An open cable channel that steps down between two ducts has to be closed against falling dirt, by hand, over live cords that want a 30 mm bend radius. Datum: centre of the channel's underside at its small end; y along, z up; mm.

- Rims: z 55.2 from y 4 to 8.7, falling to 54.5 at y 0; z 103 from y 56.3; arcs R21.3 and R26 between, slope 85°.
- Outer sides: 25.5 from centre to y 9.6, 51 from y 60; arcs R29 and R33.4, slope 52°.
- At y 9 and 71 the walls are 1.2 thick, with windows 2.4×2 starting 6.4 below the rim, and outside pads 0.25 proud, 2.5 below it.
- At y 71, inside recesses 1.28 deep narrow from 7.5 to 3.5 long at 9.4 below.
- Joiner sides reach z 46 and 90.
- Next covers at y −2 and 84; gaps 3 at most.
- Close under 50 N; open at 15 to 30 N.
- Halogen-free V-0, 0 to 55 °C, 20,000 yearly.

Moulding the springs into the shell avoids any loose hardware, so this is one injection moulding in PC-ABS V0. A forked slide at each end frees the barbs.

The roof follows the rims and is 1.3 mm thick at the small end and 2 mm at the large. That gives arcs of 21.3 and 26 mm underneath, tighter than the cords want, so they must lie slack.

Skirts 1.3 mm thick end at z 50.2 and 94.5, above the joiners. They lean out by 1° and clear the rim by 0.25 mm. The length of 82 mm leaves 2 mm to each neighbour at the roof.

Four hooks hang inside the walls, so gripping the skirts does not jam them. Each tapers from 7.5 × 1.1 mm inside the roof to 3 × 0.9 mm, which also suits the narrowing recesses. The barbs reach 0.55 mm past the wall's inner face, with 30° ramps for closing and 50° backs for opening. A shut hook stays bent by 0.15 mm, which holds the roof down. The cover opens at the least force that frees it, so I take the 15 to 30 N for peeling one end up. Backs of 40° would let go at an estimated 11 N, 4 N too little. At a friction of 0.25 the pull is 1.38 times the hooks' spring force on a 40° back and 2.05 times on a 50° one, so the 50° backs peel at 11 × 2.05 / 1.38 = 16 N. A peel frees two hooks and a straight pull all four, which takes 33 N, 3 N above the range; samples must confirm both. Stiffer hooks cannot bring both well inside 15 to 30 N: 15 N to peel means 30 N straight. Before the mould is cut, the lead engineer must settle with the buyer that the range is for the peel. If it is for the straight pull, 40° backs would give 22 N.

The model, in CadQuery:

```python
"""Cover."""

import cadquery as cq
from math import cos, radians, sin, tan

LENGTH, HEIGHT, SMALL_HEIGHT = 82, 105, 56.5
THIN = 1.3  # the skirts, and the roof at the small end
DRAFT, SKIRT_DRAFT = 0.5, 1  # the bore and the skirts lean by these angles
EDGE = 0.4  # radius on the edges that cords and fingers pass
LEAD_IN = 0.5  # chamfer inside the skirts' edges
RUN_OUT = 30  # outlines run on past the ends, and are trimmed
LARGE_WIDTH, SMALL_WIDTH = 102, 51  # outside, from floor to rim
LARGE_WALL, SMALL_WALL = 3.4, 1.7  # at the floor; the bore's draft thins them toward the rim
CORD_RADIUS = 30  # least bend radius of a patch cord, which the walls keep at every height
WAIST_RADIUS = 29
SIDE_CREST = 60
SIDE_SLOPE = 52
ROOF = 2  # thickness over the brow and the large end
BROW_RADIUS, THROAT_RADIUS, ROOF_CREST, ROOF_SLOPE = 28, 20, 56, 85  # the throat is tighter than CORD_RADIUS: cords are laid slack under it
LARGE_SKIRT, SMALL_SKIRT = 10.5, 6.3
SKIRT_THROAT, SKIRT_BROW, SKIRT_CREST = 23.5, 19, 54.5  # radii and crest of the skirts' lower edge
SHOULDER, SEAM_DEPTH, SEAM_STEP = 1.8, 3, 0.15  # a fine step runs along each skirt below the rounded shoulder
PLAY, ROOT = 0.25, 0.25  # gap between skirt and wall, and radius where skirts and hooks meet the roof
END_DRAFT = 3  # the skirts' ends lean with the mould's shut-off
SMALL_CATCH_Y = 9  # the window shows the barb just under the skirt
LARGE_CATCH_Y = 71  # behind the skirt, with the hook sunk flush in a recess of the wall
WINDOW_DROP = 6.4
HOOK_ROOT, HOOK_TIP = (7.5, 1.1), (3, 0.9)  # length along the cords and thickness; all its edges are round
HOOK_GAP, HOOK_SINK = 0.15, 0.8  # from the wall, and into the roof
BARB_LENGTH, BARB_GRIP, BARB_LAND = 1.2, 0.55, 0.2  # the crest's length, its reach into the window, and its height
BARB_RAMP, BARB_BACK, BARB_END = 30, 50, 60  # its slopes: going on, coming off, and lengthwise, as when one end is peeled up
PRELOAD = 0.15  # the shut hook stays bent by this much, so its back draws the roof onto the rim
LEAN = tan(radians(DRAFT))
LARGE_RIM, SMALL_RIM = HEIGHT - ROOF, SMALL_HEIGHT - THIN
LARGE_EDGE, SMALL_EDGE = HEIGHT - LARGE_SKIRT, SMALL_HEIGHT - SMALL_SKIRT
CATCHES = [(SMALL_WIDTH / 2, SMALL_CATCH_Y, SMALL_RIM), (LARGE_WIDTH / 2, LARGE_CATCH_Y, LARGE_RIM)]  # on the rim's outer edge
RIM_WALL = SMALL_WALL - SMALL_RIM * LEAN
HOOK_X = -RIM_WALL - HOOK_GAP - HOOK_ROOT[1] / 2
BARB_X = -RIM_WALL - WINDOW_DROP * LEAN + BARB_GRIP
BARB_Z = -WINDOW_DROP - (BARB_GRIP - PRELOAD) / tan(radians(BARB_BACK))
BARB_REACH = BARB_X - HOOK_X
TIP_Z = BARB_Z - BARB_LAND - BARB_REACH / tan(radians(BARB_RAMP))


def ogee(low, high, r_low, r_high, crest, slope):
    """The area under an S-curve: a low land, two arcs with a short straight between them, and a high land that begins at crest."""
    upper = crest - r_high * tan(radians(slope / 2))
    lower = upper - (high - low) / tan(radians(slope))
    start, end = -RUN_OUT, LENGTH + RUN_OUT
    return (
        cq.Sketch()
        .polygon([(start, 0), (end, 0), (end, high), (upper, high), (lower, low), (start, low), (start, 0)])
        .vertices(cq.selectors.NearestToPointSelector((upper, high, 0)))
        .fillet(r_high)
        .reset()
        .vertices(cq.selectors.NearestToPointSelector((lower, low, 0)))
        .fillet(r_low)
        .reset()
    )


def across(profile):
    """A side profile, run across the whole width."""
    return cq.Workplane("YZ", origin=(-LARGE_WIDTH, 0, 0)).placeSketch(profile).extrude(2 * LARGE_WIDTH)


def funnel(small, large, r_low, r_high, angle=0):
    """The narrowing plan, raised from its half widths at the floor: a positive angle widens it upward."""
    top = HEIGHT + ROOF
    widening = top * tan(radians(angle))
    floor_plan = ogee(small, large, r_low, r_high, SIDE_CREST, SIDE_SLOPE)
    top_plan = ogee(small + widening, large + widening, r_low - widening, r_high + widening, SIDE_CREST, SIDE_SLOPE)
    return (
        cq.Workplane(cq.Plane(origin=(0, 0, 0), xDir=(0, 1, 0), normal=(0, 0, 1)))
        .placeSketch(floor_plan, top_plan.moved(cq.Location(cq.Vector(0, 0, top))))
        .loft(ruled=True)
        .mirror("YZ", union=True)
    )


def side_edges(faces):
    """The edges in which a floor or a roof meets the sides."""
    return faces.edges("not |X")


def roof_faces(solid):
    return solid.faces().filter(lambda face: face.BoundingBox().zmin > SMALL_EDGE)


def seam_edges(solid, *parts):
    """The edges in which the joined parts of a solid meet."""
    def shared(edge):
        middle = cq.Vertex.makeVertex(*edge.positionAt(0.5).toTuple())
        return all(middle.distance(part.val()) < 1e-3 for part in parts)

    return solid.edges().filter(shared)


def under_top(depth):
    """All that lies deeper than this under the cover's top face."""
    return across(ogee(SMALL_HEIGHT - depth, HEIGHT - depth, THROAT_RADIUS + depth, BROW_RADIUS - depth, ROOF_CREST, ROOF_SLOPE))


def ceiling(shift):
    """The area under the roof; shift moves the S-curve toward the large end."""
    return ogee(SMALL_RIM, LARGE_RIM, THROAT_RADIUS + THIN, BROW_RADIUS - ROOF, ROOF_CREST + shift, ROOF_SLOPE)


def skirts(out):
    """The skirts' plan, so far out from their inner faces. They lean against the walls, and clear the rim by PLAY at both ends."""
    small, large = (PLAY + out + rim * tan(radians(SKIRT_DRAFT)) for rim in (SMALL_RIM, LARGE_RIM))
    return funnel(SMALL_WIDTH / 2 + small, LARGE_WIDTH / 2 + large, WAIST_RADIUS - large, CORD_RADIUS + LARGE_WALL + large, -SKIRT_DRAFT)


def under_skirts(rise):
    return ogee(SMALL_EDGE + rise, LARGE_EDGE + rise, SKIRT_THROAT - rise, SKIRT_BROW + rise, SKIRT_CREST, ROOF_SLOPE)


def cover_limits(rise):
    """All between the cover's end faces that lies more than rise above the skirts' lower edges."""
    lean = tan(radians(END_DRAFT))
    profile = cq.Sketch().polygon([
        (SMALL_RIM * lean, 0), (LENGTH - LARGE_RIM * lean, 0), (LENGTH, LARGE_RIM), (LENGTH, HEIGHT),
        (0, HEIGHT), (0, SMALL_RIM), (SMALL_RIM * lean, 0),
    ])
    return across(profile).cut(across(under_skirts(rise)))


def cover_outside():
    below_seam = skirts(THIN).intersect(under_top(SEAM_DEPTH))
    solid = skirts(THIN - SEAM_STEP).intersect(under_top(0))
    solid = side_edges(roof_faces(solid)).fillet(SHOULDER)
    solid = solid.union(below_seam).intersect(cover_limits(0))
    undersides = solid.faces().filter(lambda face: face.normalAt().z < -sin(radians(END_DRAFT + 1)))
    return side_edges(undersides).fillet(EDGE)


def hooks():
    """Four tapered tongues that lie along the walls, each with a barb on its outer side."""
    back, end = (BARB_REACH / tan(radians(angle)) for angle in (BARB_BACK, BARB_END))
    barb = (
        cq.Workplane("YZ", origin=(HOOK_X, 0, TIP_Z))
        .rect(BARB_LENGTH + 2 * end, BARB_Z + back - TIP_Z, centered=(True, False))
        .workplane(offset=BARB_REACH)
        .rect(BARB_LENGTH, BARB_Z - TIP_Z, centered=(True, False))
        .loft(ruled=True)
    )
    above_ramp = cq.Workplane(
        cq.Plane(
            origin=(HOOK_X, 0, TIP_Z),
            xDir=(0, 1, 0),
            normal=(-cos(radians(BARB_RAMP)), 0, sin(radians(BARB_RAMP))),
        )
    ).box(RUN_OUT, RUN_OUT, RUN_OUT, centered=(True, True, False))
    hook = (
        cq.Workplane("XY", origin=(HOOK_X, 0, HOOK_SINK))
        .slot2D(*HOOK_ROOT, 90)
        .workplane(offset=TIP_Z - HOOK_SINK)
        .slot2D(*HOOK_TIP, 90)
        .loft(ruled=True)
        .edges("<Z")
        .fillet(ROOT)
        .union(barb)
        .intersect(above_ramp)
    )
    small, large = (hook.translate(catch) for catch in CATCHES)
    return small.union(large).mirror("YZ", union=True)


def cover_room():
    """All under the roof and under the skirts' edges."""
    inside = across(ceiling(0)).intersect(skirts(0))
    inside = side_edges(roof_faces(inside)).fillet(ROOT)
    below = across(under_skirts(0))
    return seam_edges(inside.union(below), inside, below).chamfer(LEAD_IN)


cover = cover_outside().cut(cover_room())
tongues = hooks()

result = seam_edges(cover.union(tongues), tongues, cover).fillet(ROOT)
```
